The tyres of our model dump truck hold no air, so something soft must keep them in shape under load. Two of these go side by side in each of six tyres: 2,400 a year.

Work from the tyre's centre plane and axle. Inside, a metal tube 67 mm across and 45.4 mm long stands between the beads. The cavity is 131.6 mm across over its middle 24 mm, and narrows to 127.8 mm where it is 44 mm wide. Below that it widens again before the beads.

Everything has to be pushed in by hand through the tyre's 62 mm bead opening, before the tube. Each tyre carries up to 80 N standing, and rolls over stones.

A ring that goes through a 62 mm opening has to fold up small, so it is soft foam, cut as a plain ring from sheet. No mould is needed for that.

The bore is 67 mm, the same as the tube, which keeps the ring central. At 22 mm thick, two rings fill 44 of the 45.4 mm between the beads, so neither gets trapped when the wheel is closed.

The outside is 130 mm. That is 1.6 mm under the cavity's middle, but about 2 mm over it at the shoulders, 22 mm from the centre plane. There the foam is lightly squeezed and backs the corner of the tread. A square-edged ring does this without any shaping. How far the tyre sinks under 80 N depends on the foam's grade, and needs a test on a loaded wheel.

The model, in CadQuery:

```python
"""Foam insert."""

import cadquery as cq

FOAM_T, FOAM_D = 22, 130
BEAD_SPACER = (63, 67, 45.4)  # inside, outside, length: it squeezes both beads from 1.6 to 1.3


def tube(inside, outside, length):
    return cq.Workplane("XY").circle(outside / 2).circle(inside / 2).extrude(length)


def make_foam_insert():
    return tube(BEAD_SPACER[1], FOAM_D, FOAM_T)


result = make_foam_insert()
```
